This is the face that customers bolt their tools to, at the end of a palletizing robot's wrist. Below, it must offer ISO 9409-1-100-6-M8: six M8 threads on a 100 mm circle, a 63 mm pilot bore and an 8 mm pin hole on the same circle. Our own gripper's hub is 150 mm across and its pilot 5 mm high.

Above, it sits on a reducer output with a 56 mm pilot, 4 mm high, and six M8 threads, 14 mm deep, on an 82 mm circle; the flange may be turned on it to any angle. Air hose and leads come down a 23 mm hole in the middle. A 6 mm gauge pin must find the zero position from the side, opposite the pin hole. Loads: 66 kg hanging, 245 N m of twist, about 170 N m of tilt. 200 a year, with tools changed often.

Two bolt circles, 82 and 100 mm, share one disc, so their holes get in each other's way. The reducer's screws go in from below, and their heads need 14 mm counterbores. I turn that pattern by 15°, so that one counterbore falls midway between the pin hole and the next tool thread. About 3.9 mm of metal then remain on either side, and 2.5 mm toward the pilot bore.

The disc is 150 mm across, like the hub, and 18 mm thick. Counterbores of 8.5 mm leave 9.5 mm under the heads, and an M8 x 20 screw still enters the reducer by 10.5 mm.

C45 steel suits threads that are used again and again; nickel keeps the bare face from rusting. Both pilots and the 23 mm hole are turned, the holes milled and drilled. The gauge hole in the rim is 8 mm deep.

The part in build123d (millimetres):

```python
"""Tool flange."""

import functools
import math
from build123d import *

WRIST_GAUGE = (6, 8, 25)
CLEAR = {3: 3.4, 4: 4.5, 5: 5.5, 6: 6.6, 8: 9, 10: 11, 12: 13.5, 16: 17.5}
WRIST_RV = dict(flange=145, flange_t=14, body=116, case=(130, 8, 6, 22.5), carrier=(82, 6, 8, 15), pilot=56, input=(50, 23), wheel=(42, 4, 3, 45), ring=(108, 8, 4, 0), spigot=100)
FLANGE_D = 150
FLANGE_T = 18
FLANGE_PILOT = 63
FLANGE_SCREWS = (100, 6, 8, 30)
FLANGE_PIN = 8


def polar(r, angle, x=0.0, y=0.0):
    return (x + r * math.cos(math.radians(angle)), y + r * math.sin(math.radians(angle)))


def circle_of(diameter, count, first=0.0, x=0.0, y=0.0):
    return [polar(diameter / 2, first + 360 * k / count, x, y) for k in range(count)]


def pattern(screws, x=0.0, y=0.0):
    """The places of (circle, count, thread, first angle)."""
    return circle_of(screws[0], screws[1], screws[3], x, y)


def turned(profile, plane=Plane.XY):
    """The solid of a profile [(diameter, z), ...] about the plane's normal."""
    face = Face(Wire.make_polygon([(d / 2, 0, z) for d, z in profile]))
    return plane * Solid.revolve(face, 360, Axis.Z)


def turn(profile):
    """Revolves that profile about z, in the part at hand."""
    revolve(Face(Wire.make_polygon([(d / 2, 0, z) for d, z in profile])), axis=Axis.Z)


def drill(plane, places, d, depth, point=False):
    """Holes from a plane into the piece, against the plane's normal."""
    tip = 0.18 * d if point else 0
    add([turned([(0, 0), (d, 0), (d, -depth), (0, -depth - tip)], plane.shift_origin(plane.from_local_coords(p))) for p in places], mode=Mode.SUBTRACT)


def turn_over(plane):
    """The same plane seen from behind; (u, v) on it reads (-u, v)."""
    return Plane(plane.origin, x_dir=-plane.x_dir, z_dir=-plane.z_dir)


def side(x, y=0.0, z=0.0, out=None):
    """A face at that x, centred on (y, z), that looks outward."""
    plane = Plane((x, y, z), x_dir=(0, 1, 0), z_dir=(1, 0, 0))
    return plane if (out or x) > 0 else turn_over(plane)


def level(z, x=0.0, y=0.0, out=1):
    return Plane((x, y, z), x_dir=(1, 0, 0), z_dir=(0, 0, out))


TOOL_FLANGE = [(FLANGE_PILOT + 1, 0), (FLANGE_D - 2, 0), (FLANGE_D, 1), (FLANGE_D, FLANGE_T), (WRIST_RV["pilot"] + 1, FLANGE_T), (WRIST_RV["pilot"], FLANGE_T - 0.5), (WRIST_RV["pilot"], FLANGE_T - 5),
               (23, FLANGE_T - 5), (23, 6), (FLANGE_PILOT, 6), (FLANGE_PILOT, 0.5)]
FLANGE_PIN_AT = [(FLANGE_SCREWS[0] / 2, 0)]
FLANGE_GAUGE = side(-FLANGE_D / 2, 0, FLANGE_T / 2)


@functools.cache
def make_tool_flange():
    under = level(0, out=-1)
    with BuildPart() as p:
        turn(TOOL_FLANGE)
        drill(level(FLANGE_T), pattern(WRIST_RV["carrier"]), CLEAR[8], FLANGE_T)
        drill(level(8.5), pattern(WRIST_RV["carrier"]), 14, 8.5)
        drill(under, pattern(FLANGE_SCREWS), 8, FLANGE_T)
        drill(under, FLANGE_PIN_AT, FLANGE_PIN, FLANGE_T)
        drill(FLANGE_GAUGE, [(0, 0)], *WRIST_GAUGE[:2], True)
    return p.part


result = make_tool_flange()
```
